- Closes an air cylinder and guides and seals its 20 mm rod. One design serves both ends: 6,000 a year.
- Datum: the cap's outer face.
- Barrel: bore 63, outside 68, seated 24 from the datum. Its mouth has a lead-in 2 long.
- Tie rods: M8 on a 56.5 square, 3.75 kN each, with round nuts 13 x 20 that end flush with the datum.
- Below, the cap centres in a 38 H7 bore. Above, a buffer of 34 outside lands round the rod with up to 1,962 N.
- Bought parts inside: bush 26 x 12, rod seal 28 x 5 with wiper, and cushion seal 33 x 4 for a 24 mm sleeve.
- Air: G3/8 port 12 from the datum. An adjustable M5 needle in the next side throttles the cushion.
- The piston lands on the cap's inner face.
- Oiled air at 0.7 MPa.

With 6,000 like caps a year, one die-casting tool pays. A380 is cast with 3 mm walls, and pockets 19.5 deep are cored from the outer face. The casting is powder coated first, and then both sides are turned and the ports cut. A coat of 0.06 on finished fits would add 0.12 to their diameters, but the spigot has only 0.06 of clearance in the barrel, and the boss 0.1 in its bore.

- **Boss 37.9 × 12.5.** It centres the cylinder and houses the rod seal. A lip of 22 bore backs the seal and leaves room for its wiper.
- **Spigot 62.94 × 5.5.** Its O-ring groove begins 2.3 from the shoulder, just past the barrel's lead-in.
- **Nut holes 13.5 × 20.** They leave a 4 mm floor, sheared at 3,750 N / (π × 13 × 4 mm²) = 23 MPa.
- **Dish, 54 across and 0.8 deep.** It lets air under a landed piston, which would otherwise cover the face.
- **Parallel port thread.** The fitting seals by an O-ring on a 23 mm spot face. A taper thread could wedge the casting apart.

Metal is thick where port and hub meet and may be porous, so each cap is leak-tested.

The part in CadQuery (millimetres):

```python
"""End cap. Its outer face is z = 0, and the barrel lies toward +z. Both caps are alike."""

import math
import cadquery as cq

M5 = (5, 0.8)
G38 = (16.66, 1.337)
RING_GROOVE_W, RING_GROOVE_DEPTH = 2, 1.2  # for O-rings of 1.5 cord
EDGE_BREAK, CHAMFER, END_CHAMFER = 0.3, 0.5, 1  # across the spigot's edge, on other edges and mouths, and on the boss's end
LEAD = 0.8  # length of a lead-in
BORE = 63
ROD_D = 20
CAP_W, CAP_H, CAP_R, CAP_BOSS_D, CAP_BOSS_H = 75, 24, 4, 38, 12.5
SPIGOT_D, SPIGOT_H, SPIGOT_GROOVE_D, SPIGOT_GROOVE_Z = BORE - 0.06, 5.5, BORE - 2 * RING_GROOVE_DEPTH, 3.3  # its ring lies past the lead-in
CAP_DISH_D, CAP_DISH_DEPTH, CAP_THROAT_D = 54, 0.8, ROD_D + 1  # the dish lets air under the piston
CAP_DRAFT, CAP_CORE_DRAFT, CAP_WALL, CAP_CORE_R = 1, 2, 3, 1.5
CAP_POCKET_DEPTH, CAP_POST_D, CAP_HUB_D = 19.5, 18, 39.5
PORT_BOSS_W, NEEDLE_BOSS_W, CAP_TROUGH_D, CAP_TROUGH_Z, CAP_FILLET = 22, 11, 37.5, 22.5, 0.8
PORT_X, PORT_Z, PORT_DEPTH, PORT_RUN_OUT = 0.8 - CAP_W / 2, 12, 12.5, 5.5
PORT_SEAT_D, PORT_WAY_D, PORT_WAY_Z, PORT_WAY_L = 23, 10, 13.5, 25
NEEDLE_Y = -CAP_W / 2
NEEDLE_Z = 18.5
NEEDLE_BORE, NEEDLE_BORE_L, NEEDLE_TAP_L = 7, 9.7, 17.2
NEEDLE_SEAT, NEEDLE_SEAT_D, NEEDLE_WAY_L = 20, 2.5, 24.5
NEEDLE_LEAD = 1
BLEED_D, BLEED_Y = 2, NEEDLE_Y + 17  # from the trapped air to the needle
ROD_SEAL_D = 28
ROD_SEAL_Z = -11
ROD_SEAL_ROOM = 5.5
ROD_SEAL_LIP_D = 22
ROD_BUSH_D, ROD_BUSH_L, ROD_BUSH_Z = 26, 12, -4
CUSHION_ROOM_D = 28
CUSHION_SEAL_D = 33
CUSHION_SEAL_Z = 22
CUSHION_SEAL_ROOM = 4.2
TIE_PITCH = 56.5
TIE_HOLE = 8.5
SLEEVE_NUT_L = 20
SLEEVE_NUT_HOLE = 13.5
RIGHT = (1, 0, 0)
LEFT = (-1, 0, 0)
BACK = (0, 1, 0)
UP = (0, 0, 1)
DOWN = (0, 0, -1)


def turned(*points):
    """Revolves a half section of (radius, z) about z."""
    return cq.Workplane("XZ").polyline(points).close().revolve(360, (0, 0, 0), (0, 1, 0))


def drill(d, origin, way, depth):
    return cq.Workplane(cq.Plane(origin=origin, normal=way)).circle(d / 2).extrude(depth)


def lead_in(d, origin, way, depth):
    """A 30 degree mouth that takes a seal or a bush into a bore."""
    mouth = d / 2 + depth * math.tan(math.radians(30))
    return cq.Solid.makeCone(mouth, d / 2, depth, cq.Vector(*origin), cq.Vector(*way))


def tap_drill(thread):
    """Stock drills go in tenths up to 13, and in halves above."""
    core = thread[0] - thread[1]
    return round(core, 1) if core < 13 else math.floor(2 * core) / 2


def tap(thread, origin, way, depth, run_out):
    """A thread at its major diameter, and the tap drill's hole beyond it."""
    return drill(tap_drill(thread), origin, way, depth + run_out).union(drill(thread[0], origin, way, depth))


def groove(inner_d, outer_d, z, width):
    """A ring groove about z, with its middle at z."""
    low, high = z - width / 2, z + width / 2
    return turned((inner_d / 2, low), (outer_d / 2, low), (outer_d / 2, high), (inner_d / 2, high))


def inside_corners(body):
    """The sharp, hollow edges of a casting or moulding."""
    solid = body.solids().val()

    def is_hollow(edge):
        middle = edge.positionAt(0.5)
        ways = [face.normalAt(middle) for face in edge.ancestors(solid, "Face").Faces()]
        if math.degrees(ways[0].getAngle(ways[-1])) <= 20:
            return False
        return solid.isInside(middle + (ways[0] - ways[-1]).normalized() * 0.05)

    return body.edges().filter(is_hollow)


def cap_boss(width, z):
    """Runs from the cap's -x side to its hub, round a hole at height z."""
    crown = z - width / 2
    foot = width / 2 + (CAP_H - crown) * math.tan(math.radians(CAP_CORE_DRAFT))
    section = (
        cq.Sketch()
        .polygon([(-width / 2, crown), (width / 2, crown), (foot, CAP_H), (-foot, CAP_H), (-width / 2, crown)])
        .vertices("<Y")
        .fillet(0.48 * width)
    )
    return (
        cq.Workplane("YZ", origin=(CAP_WALL / 2 - CAP_W / 2, 0, 0))
        .placeSketch(section)
        .extrude(CAP_W / 2 - 2 * CAP_WALL)
    )


def cap_shell():
    """The die-cast square of an end cap, cored from its outer face between hub, corner posts, ribs and the bosses of port and needle."""
    square = cq.Sketch().rect(CAP_W, CAP_W).vertices().fillet(CAP_R)
    post = cq.Sketch().rect(2 * CAP_POST_D, 2 * CAP_POST_D).vertices().fillet(CAP_POST_D / 2)
    pockets = (
        cq.Sketch()
        .rect(CAP_W - 2 * CAP_WALL, CAP_W - 2 * CAP_WALL)
        .circle(CAP_HUB_D / 2, mode="s")
        .rarray(TIE_PITCH + CAP_POST_D, TIE_PITCH + CAP_POST_D, 2, 2)
        .face(post, mode="s")
        .reset()
        .parray(CAP_W / 2, -45, 90, 2)
        .rect(CAP_W, CAP_WALL, mode="s")
        .reset()
        .clean()
        .vertices()
        .filter(lambda v: abs(max(abs(v.X), abs(v.Y)) - TIE_PITCH / 2) > 0.01)
        .fillet(CAP_CORE_R)
    )
    body = (
        cq.Workplane("XY", origin=(0, 0, CAP_H))
        .placeSketch(square)
        .extrude(-CAP_H, taper=CAP_DRAFT)
        .faces("<Z")
        .edges()
        .chamfer(CHAMFER)
        .cut(cq.Workplane("XY").placeSketch(pockets).extrude(CAP_POCKET_DEPTH, taper=CAP_CORE_DRAFT))
        .union(cap_boss(PORT_BOSS_W, PORT_Z))
        .union(cap_boss(NEEDLE_BOSS_W, NEEDLE_Z).rotate((0, 0, 0), (0, 0, 1), 90))
    )
    return inside_corners(body).fillet(CAP_FILLET)


def cap_trough():
    """A ring cored into the spigot's face."""
    inner, outer, top = CAP_TROUGH_D / 2, CAP_DISH_D / 2 - CAP_DISH_DEPTH, CAP_H + SPIGOT_H + 1
    return (
        turned((inner, CAP_TROUGH_Z), (outer - 0.8, CAP_TROUGH_Z), (outer - 0.3, top), (inner - 0.5, top))
        .faces("<Z")
        .edges()
        .fillet(CAP_CORE_R)
    )


spigot, top, dish = SPIGOT_D / 2, CAP_H + SPIGOT_H, CAP_DISH_D / 2
port, needle = (PORT_X, 0, PORT_Z), (0, NEEDLE_Y, NEEDLE_Z)
rod_boss = cq.Workplane("XY").circle((CAP_BOSS_D - 0.1) / 2).extrude(-CAP_BOSS_H).faces("<Z").edges().chamfer(END_CHAMFER)
ties = cq.Workplane("XY").rarray(TIE_PITCH, TIE_PITCH, 2, 2)

part = (
    cap_shell()
    .union(rod_boss)
    .union(turned((0, CAP_H), (spigot, CAP_H), (spigot, top - CHAMFER), (spigot - EDGE_BREAK, top), (dish, top),
                  (dish - CAP_DISH_DEPTH, top - CAP_DISH_DEPTH), (0, top - CAP_DISH_DEPTH)))
    .cut(cap_trough())
    .cut(groove(SPIGOT_GROOVE_D, BORE, CAP_H + SPIGOT_GROOVE_Z, RING_GROOVE_W))  # barrel O-ring
    .cut(drill(CAP_THROAT_D, (0, 0, -CAP_BOSS_H), UP, CAP_BOSS_H + top))
    .cut(drill(ROD_SEAL_LIP_D, (0, 0, ROD_SEAL_Z), DOWN, CAP_BOSS_H))
    .cut(drill(ROD_SEAL_D, (0, 0, ROD_SEAL_Z), UP, ROD_SEAL_ROOM))
    .cut(drill(ROD_BUSH_D, (0, 0, ROD_BUSH_Z), UP, CAP_H))  # H7
    .cut(drill(CUSHION_ROOM_D, (0, 0, ROD_BUSH_Z + ROD_BUSH_L), UP, CAP_H))
    .cut(drill(CUSHION_SEAL_D, (0, 0, CUSHION_SEAL_Z), UP, CUSHION_SEAL_ROOM))
    .cut(lead_in(ROD_SEAL_LIP_D, (0, 0, -CAP_BOSS_H), UP, CHAMFER))
    .cut(lead_in(ROD_BUSH_D, (0, 0, ROD_BUSH_Z + ROD_BUSH_L), DOWN, LEAD))
    .cut(lead_in(CUSHION_ROOM_D, (0, 0, top - CAP_DISH_DEPTH), DOWN, CHAMFER))
    .cut(ties.circle(TIE_HOLE / 2).extrude(CAP_H, combine=False))
    .cut(ties.circle(SLEEVE_NUT_HOLE / 2).extrude(SLEEVE_NUT_L, combine=False))
    .cut(drill(PORT_SEAT_D, port, LEFT, 1))
    .cut(tap(G38, port, RIGHT, PORT_DEPTH, PORT_RUN_OUT))
    .cut(drill(PORT_WAY_D, (PORT_X, 0, PORT_WAY_Z), RIGHT, PORT_WAY_L))
    .cut(drill(NEEDLE_BORE, needle, BACK, NEEDLE_BORE_L))  # needle's head, thread and seat
    .cut(lead_in(NEEDLE_BORE, needle, BACK, NEEDLE_LEAD))
    .cut(tap(M5, needle, BACK, NEEDLE_TAP_L, NEEDLE_SEAT - NEEDLE_TAP_L))
    .cut(drill(NEEDLE_SEAT_D, needle, BACK, NEEDLE_WAY_L))
    .cut(drill(BLEED_D, (0, BLEED_Y, top), DOWN, top - NEEDLE_Z))
)

result = part
```
